Front case of a height gauge's slider. Datum: X right and Z forward from the column's middle, Y up from the slider's underside.

- The rear cover meets it at Z 6. The column, 35 mm wide, has its front at Z 7.5; hold a felt wiper against it at each end. Near the column's foot a 3.2 mm screw head at X 0 stands out to Z 8.55; the case's lower end has to pass over it.
- Circuit board: front at Z 9.65, X −31 to 31.4, Y 12.3 to 103.7, with screw holes at X −26 and 28.2, Y 38, 52, 78 and 96.5. The slider's frame lies behind it, Y 6 to 110; the screws at Y 38 and 78 come through both and hold the case.
- On the board's front: a foam gasket, 2 mm thick, round X −22.5 to 1.5, Y 37.5 to 69, to be pressed all round; a rubber key mat, 1 mm thick, with 2.2 mm locating holes at X 5.4, Y 23.4 and X 14, Y 57.4; two cell contacts, 0.3 mm thick, their feet to be held down at X −28.5, Y 22 and X −10.9, Y 35.
- Display: 42 × 26 mm, centre X 2, Y 84.5, front at Z 12.2, pushed forward by rubber strips. Show 37 × 18 mm through a 1 mm window.
- Five keys at X 9.7, from Y 17.7 every 11.35 mm: 6.2 mm round and 5.6 × 2.6 mm oval in turn.
- Cell: 11.6 mm, at X −18.5, Y 22, under a lid sliding in from the left.
- Data opening: 10 × 5.8 mm, right side, centre Y 21, Z 10.3.
- Stay between X −40 and 38.
- A hand presses with 60 N. Dust, oil.
- Any mould may have one side slide; 4,000 yearly.

Display, keys, cell and board all have to be located from one piece, which makes this an injection moulding. ABS takes the fine detail and can be painted. Walls are 1.8 mm, with 2° of draft outside.

Everything except the data opening is shaped to leave the mould from front or back. The lanes for the lid's tongues, for instance, are open behind. The one slide is thus free for the data opening.

Eight bosses, 4.8 mm thick and bored 1.75 mm for tapping screws, end on the board. They set its distance from the face and carry a hand's push into it.

The display sits in a 42.5 × 26.5 mm pocket, and the window in a smaller one in front. Ribs above the pocket stiffen the face against the rubber strips. The key holes are 0.15 mm clear all round, and collars standing 0.5 mm proud lengthen their guidance to 2.3 mm. The felts stick inside the end walls.

The part in build123d (millimetres):

```python
"""Housing."""

from build123d import *

COL_W = 35
COL_T = 15
CASE_X, CASE_Y, FACE = (-29.5, 33.7), (3, 113.2), 16.5
BAND_X, BAND_Y, BAND_Z = (-36.5, 21.2), (0, 110.2), 13.5
PARTING = 6
WALL = 1.8
GAP = 0.3
INSIDE = FACE - WALL
BEZEL_X, BEZEL_Y, VIEW_X, VIEW_Y = (-25, 29), (71, 103), (-16.5, 20.5), (75.5, 93.5)
PANEL_X, PANEL_Y, PANEL_T = (2.3, 29), (10, 70.6), 0.25
KEY_X, KEY_Y, KEY_PITCH = 9.7, 17.7, 11.35
ROUND_KEY, OVAL_KEY, KEY_RING = (6.2, 6.2), (5.6, 2.6), 1
KEYS = [((KEY_X, KEY_Y + k * KEY_PITCH), OVAL_KEY if k % 2 else ROUND_KEY) for k in range(5)]
LID_X = (-29.2, -6.5)
LID_Y = (13.6, 30.4)
LID_Z = 17.3
RIB_PITCH = 2.5
LID_PLAY, TONGUE, BARB_X, BARB_W, BARB_H = 0.2, 3, -2, 1.4, 0.6
CELL_AT, CELL_D, CELL_T, CELL_Z = (-18.5, 22), 11.6, 5.4, 10.4  # IEC SR44
BOARD_Z = 7.65
BOARD_T = 2
BOARD_TOP = BOARD_Z + BOARD_T
BOSS_X = (-26, 28.2)
HOUSING_SCREWS, BOARD_SCREWS = [[(x, y) for x in BOSS_X for y in rows] for rows in ((38, 78), (52, 96.5))]
WINDOW_W = 40
WINDOW_H = 21
WINDOW_Z = 13.7
LCD_W = 42
LCD_H = 26
LCD_Z = 12.2
MAT_W = 13
MAT_T = 1
MAT_SQUEEZE = 0.15
MAT_PEGS, PEG_D = [(KEY_X + side * 4.3, KEY_Y + (2 + 1.5 * side) * KEY_PITCH) for side in (-1, 1)], 2.2
GASKET_X = (-22.5, 1.5)
GASKET_Y = (37.5, 69)
GASKET_T = 2
GASKET_R = 4
GASKET_SQUEEZE = 0.65
PORT_Y, PORT_Z = (16, 26), (7.4, 13.2)  # data opening
FRAME_Y = (6, 110)
LEAF_T = 0.3
TAB_L = 13
PRELOAD = 0.25
PLUS_PRELOAD = 0.75
CUT = Mode.SUBTRACT


def mid(span):
    return sum(span) / 2


def size(span):
    return span[1] - span[0]


def about(centre, width):
    return centre - width / 2, centre + width / 2


def grown(span, by):
    return span[0] - by, span[1] + by


MINUS_RISE = CELL_Z - BOARD_TOP - LEAF_T + PRELOAD
MINUS_PATH = [(-11.5, 0), (-8.5, 0), (2.5, MINUS_RISE), (4, MINUS_RISE - 0.25)]
PLUS_AT = (CELL_AT[0] + CELL_D / 2 + LEAF_T / 2 - PLUS_PRELOAD, CELL_AT[1] + TAB_L)
CONTACT_FEET = [(PLUS_AT[0] + 2.4, PLUS_AT[1]), (CELL_AT[0] + MINUS_PATH[0][0] + 1.5, CELL_AT[1])]


def patch(x, y, z, r=0):
    with BuildSketch(Plane.XY.offset(z)) as sketch:
        with Locations((mid(x), mid(y))):
            RectangleRounded(size(x), size(y), r) if r else Rectangle(size(x), size(y))
    return sketch.sketch


def block(x, y, z, r=0, taper=0, mode=Mode.ADD):
    """Feature: a rectangle over the spans x and y, extruded from z[0] to z[1]."""
    extrude(patch(x, y, z[0], r), amount=size(z), taper=taper, mode=mode)


def rounds(places, d, span, taper=0, mode=Mode.ADD, plane=Plane.XY):
    """Feature: bosses or holes, extruded over a span along the plane's normal."""
    with BuildSketch(plane.offset(span[0])) as sketch:
        with Locations(*places):
            Circle(d / 2)
    extrude(sketch.sketch, amount=size(span), taper=taper, mode=mode)


def top_edges(builder):
    return builder.faces().sort_by(Axis.Z)[-1].outer_wire().edges()


def key_outline(shape, more=0):
    with BuildSketch() as sketch:
        Circle(shape[0] / 2 + more) if shape == ROUND_KEY else SlotOverall(shape[0] + 2 * more, shape[1] + 2 * more)
    return sketch.sketch


def round_view(w, h):
    return about(mid(VIEW_X), w), about(mid(VIEW_Y), h)


LID_BAY = (BAND_X[0], LID_X[1] + LID_PLAY), grown(LID_Y, LID_PLAY), (BAND_Z, LID_Z)
RIB_Z = (INSIDE, BOARD_TOP + GAP)
LANES = [about(y, TONGUE + LID_PLAY) for y in grown(LID_BAY[1], (TONGUE + LID_PLAY) / 2)]


def housing_room():
    with BuildPart() as room:
        block(grown(BAND_X, -WALL), grown(BAND_Y, -WALL), (PARTING, BAND_Z - WALL), 0.8, 2)
        block(about(0, COL_W + 1), (CASE_Y[0] + GAP, FRAME_Y[0]), (BAND_Z - WALL, COL_T / 2 + 1.5), taper=2, mode=CUT)  # wall for the lower wiper
        block(grown(CASE_X, -WALL), grown(CASE_Y, -WALL), (PARTING, INSIDE), 0.8, 2)
        block(about(0, COL_W + 4 * GAP), grown(CASE_Y, 5), (PARTING, COL_T / 2 + 0.4), taper=3)
        block(about(0, 5), about(BAND_Y[0], 5), (PARTING, COL_T / 2 + 1.5), taper=3)  # passes the scale's screw
        for lane in LANES:
            block((CASE_X[0], LID_X[1]), lane, (PARTING, INSIDE))
            for x in ((CASE_X[0], BARB_X - 3), about(BARB_X, 2)):  # the barb's way in and its pocket
                block(x, about(mid(lane), BARB_W + 2 * LID_PLAY), (INSIDE, INSIDE + BARB_H + 0.1))
        block(*LID_BAY, mode=CUT)
    return room.part


def port_opening():
    with BuildPart() as port:
        with BuildSketch(Plane.YZ.offset(CASE_X[1] - 3)):
            add(patch(PORT_Y, PORT_Z, 0, 1))
        extrude(amount=30)
    return port.part


with BuildPart() as housing:
    block(BAND_X, BAND_Y, (PARTING, BAND_Z), 1.5, 2)
    fillet(top_edges(housing), 0.5)
    for k in (1, 2, 3):  # ribbed band, down the left side and along the bottom
        block(about(BAND_X[0] + 1.8 * k, 0.9), BAND_Y, (BAND_Z, BAND_Z - 0.3), mode=CUT)
    for k in range(1, 20):
        block(about(CASE_X[0] + RIB_PITCH * k, 0.9), (BAND_Y[0], CASE_Y[0] + 1), (BAND_Z, BAND_Z - 0.3), mode=CUT)
    block(CASE_X, CASE_Y, (PARTING, FACE), 1.5, 2)
    fillet(top_edges(housing), 0.8)
    add(housing_room(), mode=CUT)
    # display pocket and bezel
    block(*round_view(LCD_W + 3, LCD_H + 3), RIB_Z, 1, 1)
    block(grown(CASE_X, -1), about(BEZEL_Y[1], 1.2), RIB_Z, taper=1)  # ribs take the push of the elastomer strips
    for x in (*VIEW_X, *about(mid(VIEW_X), size(VIEW_X) / 3)):
        block(about(x, 1.2), (VIEW_Y[1], BEZEL_Y[1]), RIB_Z, taper=1)
    loft([patch(BEZEL_X, BEZEL_Y, INSIDE, 1.5), patch(*round_view(LCD_W + 2, LCD_H + 2), WINDOW_Z, 1)])
    loft([patch(BEZEL_X, BEZEL_Y, FACE, 1.5), patch(VIEW_X, VIEW_Y, INSIDE, 1)], mode=CUT)
    block(*round_view(LCD_W + 0.5, LCD_H + 0.5), (BOARD_TOP, LCD_Z), taper=1, mode=CUT)
    block(*round_view(WINDOW_W + 0.4, WINDOW_H + 0.4), (LCD_Z, WINDOW_Z), 1, mode=CUT)
    block(VIEW_X, VIEW_Y, (WINDOW_Z, INSIDE), 1, mode=CUT)
    # keys
    block(grown(PANEL_X, 0.1), grown(PANEL_Y, 0.1), (FACE - PANEL_T, FACE), 1.5, mode=CUT)
    for at, shape in KEYS:
        extrude(Pos(*at, INSIDE) * key_outline(shape, KEY_RING), amount=WALL + 0.5)
        extrude(Pos(*at, INSIDE) * key_outline(shape, 0.15), amount=WALL + 0.5, mode=CUT)
    for x in about(KEY_X, MAT_W - 2):
        for (_, y), _ in KEYS[::2]:
            block(about(x, 1.2), about(y, 4), (INSIDE, BOARD_TOP + MAT_T - MAT_SQUEEZE), taper=1)
    rounds(MAT_PEGS, PEG_D, (INSIDE, BOARD_TOP + 0.1), 1)
    # rib on the gasket, and screw bosses
    rib = BOARD_TOP + GASKET_T - GASKET_SQUEEZE
    block(grown(GASKET_X, -1), grown(GASKET_Y, -1), (INSIDE, rib), GASKET_R - 1, 1)
    block(grown(GASKET_X, -2.1), grown(GASKET_Y, -2.1), (rib, INSIDE), GASKET_R - 2.1, 1, CUT)
    bosses = HOUSING_SCREWS + BOARD_SCREWS
    rounds(bosses, 4.8, (INSIDE, BOARD_TOP), 1)
    for x, y in bosses:
        block((CASE_X[0] + 1, x) if x < 0 else (x, CASE_X[1] - 1), about(y, 1.2), (INSIDE, BAND_Z - WALL if x < 0 else BOARD_TOP), taper=1)
    rounds(bosses, 1.75, (BOARD_TOP, INSIDE + 0.3), mode=CUT)
    # deck under the battery lid
    block((CASE_X[0], LID_X[1] + WALL), LID_BAY[1], (BAND_Z - WALL, INSIDE))
    rounds(CONTACT_FEET, PEG_D, (INSIDE, BOARD_TOP + LEAF_T), 1)  # these hold the contacts down
    block(*LID_BAY, mode=CUT)
    block(about(CELL_AT[0] - CELL_D / 2, 2.6), about(CELL_AT[1], 6), (BAND_Z, CELL_Z + CELL_T - 0.5), taper=1)  # guides the cell against the side contact
    rounds([CELL_AT], CELL_D + 0.2, (BOARD_TOP, FACE), mode=CUT)
    block(about(PLUS_AT[0] + 0.5, 2.2), (CELL_AT[1] - 3, LID_BAY[1][1]), (BOARD_TOP, BAND_Z), mode=CUT)
    add(port_opening(), mode=CUT)

result = housing.part
```
